In an underwater thruster, a duct with a 120 mm bore has to be held true round a 58 mm motor tube while water streams between them toward the propeller. The tube offers a plain seat 30 mm long, from its front end to a shoulder, and parts 65 mm across adjoin it in front. Four radial screws come through the duct, 90 degrees apart and 15 mm behind the tube's front end. The duct may pass on the full thrust of 170 N along the axis. One hundred are needed each year, for sea water.

Streamlined arms on a thin ring would need a mould or long milling. Printed in PA12 powder, the piece comes out whole, with no tool to pay for.

The ring fills the 30 mm seat and is 65 mm outside, flush with its neighbour. Its bore is 58.2 mm, which leaves 0.1 mm all round for glue. The bond sees only 170 / (π × 58 × 30) = 0.03 MPa.

Four elliptical struts, 22 mm long in the stream and 8 mm thick, reach out to the duct with 0.05 mm to spare. The long axis lies along the thrust. One strut takes 42.5 N over 27.5 mm: 1,170 / 380 = 3 MPa at its root.

Each tip has a 3.2 mm hole, 14 mm deep, for a 4 mm thread-forming screw. It leaves 2.4 mm of nylon on either side and ends well short of the root, where the strut bends most.

Straight from the printer the ring may not go on the tube or into the duct. Powder printing strays by about 0.3 mm on these diameters, and the fits leave only 0.2 mm at the bore and 0.1 mm at the tips. So the print has 0.5 mm of stock in the bore and on each tip, which is turned off in one clamping to 58.2 and 119.9 mm. Its screw holes and chamfers reach through the stock, and are left at their right size. The program builds the print as `printed` and the finished ring as `result`.

The model, in FreeCAD:

```python
"""Strut ring. The tube's front end is at z = 56, and z rises toward its shoulder."""

import math
import FreeCAD as App
import Part
from FreeCAD import Vector

Z = Vector(0, 0, 1)


def polar(radius, angle, z=0):
    return Vector(radius * math.cos(math.radians(angle)), radius * math.sin(math.radians(angle)), z)


SMALL_D = 58
DUCT_THROAT = 120
STRUT_Z = 71
STRUT_ANGLES = (45, 135, 225, 315)
STRUT_CHORD = 22
STRUT_THICK = 8
SPIDER_D, SPIDER_END = 65, 86
BOND_PLAY = 0.2
TURNING_STOCK = 0.5  # in the print's bore and on its tips
TUBE_Z = 56
STRUT_HOLES = [(polar(DUCT_THROAT / 2 + TURNING_STOCK, a, STRUT_Z), polar(-1, a), 3.2, 14 + TURNING_STOCK) for a in STRUT_ANGLES]  # for 4 mm thread-forming screws, open through the stock


def rod(d, z0, z1):
    return Part.makeCylinder(d / 2, z1 - z0, Vector(0, 0, z0))


def drill_body(at, along, d, depth):
    shank = Part.makeCylinder(d / 2, depth, at, along)
    tip = Part.makeCone(d / 2, 0, 0.3 * d, at + along * depth, along)
    return shank.fuse(tip)


def make_strut(angle):
    center = polar(SMALL_D / 4, angle, STRUT_Z)
    ellipse = Part.Ellipse(center + Z * (STRUT_CHORD / 2), center + polar(STRUT_THICK / 2, angle + 90), center)
    profile = Part.Face(Part.Wire([ellipse.toShape()]))
    return profile.extrude(polar(DUCT_THROAT / 2, angle))


def make_strut_ring():
    """The finished ring."""
    envelope = rod(DUCT_THROAT - 0.1, TUBE_Z, SPIDER_END)
    struts = [make_strut(angle).common(envelope) for angle in STRUT_ANGLES]
    ring = rod(SPIDER_D, TUBE_Z, SPIDER_END).multiFuse(struts)
    ring = ring.cut(rod(SMALL_D + BOND_PLAY, TUBE_Z, SPIDER_END)).removeSplitter()
    bore_edges = [e for e in ring.Edges if isinstance(e.Curve, Part.Circle) and e.Curve.Radius < SMALL_D / 2 + 1]
    ring = ring.makeChamfer(0.5, bore_edges)
    for hole in STRUT_HOLES:
        ring = ring.cut(drill_body(*hole))
    return ring


result = make_strut_ring()
Part.show(result)
```
